Four free-running wheels carry a pool cleaner, which makes 200,000 a year. Each turns on a fixed stainless pin of 5 mm diameter, 22.5 mm above the floor it rolls on, between two fork legs that stand 20 mm apart. The worst load comes on the poolside, when the machine is still full of water and two wheels share 65 N; in use they run under water, with sand about, and must turn with almost no drag.

Grease would wash out and ball bearings would fill with sand, so the wheel itself is the bearing. Acetal runs wet on stainless steel and takes up little water.

The pin's height sets the diameter at 45 mm. The bore is 5.25 mm in the middle and opens to 5.45 mm at the ends, which gives the mould its draft and lets sand wash through. The hub is 19.2 mm long, with 0.8 mm of end play between the legs. Spread over the hub, 33 N gives 33 / (5 x 19.2) = 0.34 MPa; if only the middle quarter bears, it is 1.4 MPa, still low for acetal.

The tread is 15 mm wide. Rim and hub are joined by a 2.5 mm web in the middle, with six ribs on each side, so no section is thick enough to sink. Both halves are alike and part on the middle plane, without slides.

The model, in build123d:

```python
"""Wheel, drawn lying on its side: the pin's axis is Z, and the origin is in the middle of the wheel, not on the floor."""

from math import radians, tan
from build123d import *

DRAFT = 1
FINE_DRAFT = 0.6
RIB_ROOT_R = 0.8
WHEEL_D = 45
WHEEL_W = 15
AXLE_D = 5
FORK_IN = 10


def drafted(sketch, z0, z1, angle=DRAFT):
    """The sketch laid at z0 and extruded to z1, its sides leaning in by the angle (out, if negative)."""
    way, solids = Vector(0, 0, z1 - z0), []
    for face in sketch.faces():
        prism = Solid.extrude(face.moved(Pos(0, 0, z0)), way)
        sides = [side for side in prism.faces() if abs(side.normal_at().Z) < 0.5]
        solids.append(prism.draft(sides, Plane((0, 0, z0), z_dir=way), angle) if angle else prism)
    return Compound(solids)


def turned(*points):
    """A profile of (r, z) revolved about Z; (r, z, radius) is reached on an arc."""
    with BuildPart() as solid:
        with BuildSketch(Plane.XZ):
            with BuildLine():
                for a, b in zip(points, points[1:] + points[:1]):
                    if len(b) == 3:
                        RadiusArc(a[:2], b[:2], -b[2])
                    else:
                        Line(a[:2], b)
            make_face()
        revolve(axis=Axis.Z)
    return solid.part


def post(d, z0, z1, angle=DRAFT):
    """A round post or core pin of diameter d at z0, narrowing toward z1."""
    return turned((0, z0), (d / 2, z0), (d / 2 - abs(z1 - z0) * tan(radians(angle)), z1), (0, z1))


def oblong(x0, x1, width, corner=0, y=0):
    """A rectangle from x0 to x1, centred on y."""
    with BuildSketch() as sketch:
        with Locations(((x0 + x1) / 2, y)):
            if corner >= width / 2:
                SlotOverall(x1 - x0, width)
            elif corner:
                RectangleRounded(x1 - x0, width, corner)
            else:
                Rectangle(x1 - x0, width)
    return sketch.sketch


def around(count, start=0, radius=0):
    return PolarLocations(radius, count, start_angle=start)


def level(shape, z):
    """A shape's edges that lie at the height z."""
    return shape.edges().filter_by(lambda edge: all(abs((edge @ t).Z - z) < 0.001 for t in (0, 0.5, 1)))


def upright(shape, z0, z1):
    """A shape's edges that run from the height z0 to z1."""
    return shape.edges().filter_by(lambda edge: all(abs(a - b) < 0.001 for a, b in zip(sorted(((edge @ 0).Z, (edge @ 1).Z)), (z0, z1))))


r, half, hub = WHEEL_D / 2, WHEEL_W / 2, FORK_IN - 0.4
with BuildPart() as wheel:
    add(turned((0, 0), (r, 0), (r - 0.15, half - 0.8), (r - 0.9, half), (r - 2.5, half), (r - 2.8, 1.25), (5.2, 1.25), (5, hub), (0, hub)))
    with around(6):
        add(drafted(oblong(4, r - 2, 1.6), 0, half - 1.5))
    fillet(level(wheel, 1.25) + upright(wheel, 1.25, half - 1.5), RIB_ROOT_R)
    add(post(AXLE_D + 0.25, 0, hub, -FINE_DRAFT), mode=Mode.SUBTRACT)
    mirror(about=Plane.XY)

result = wheel.part
```
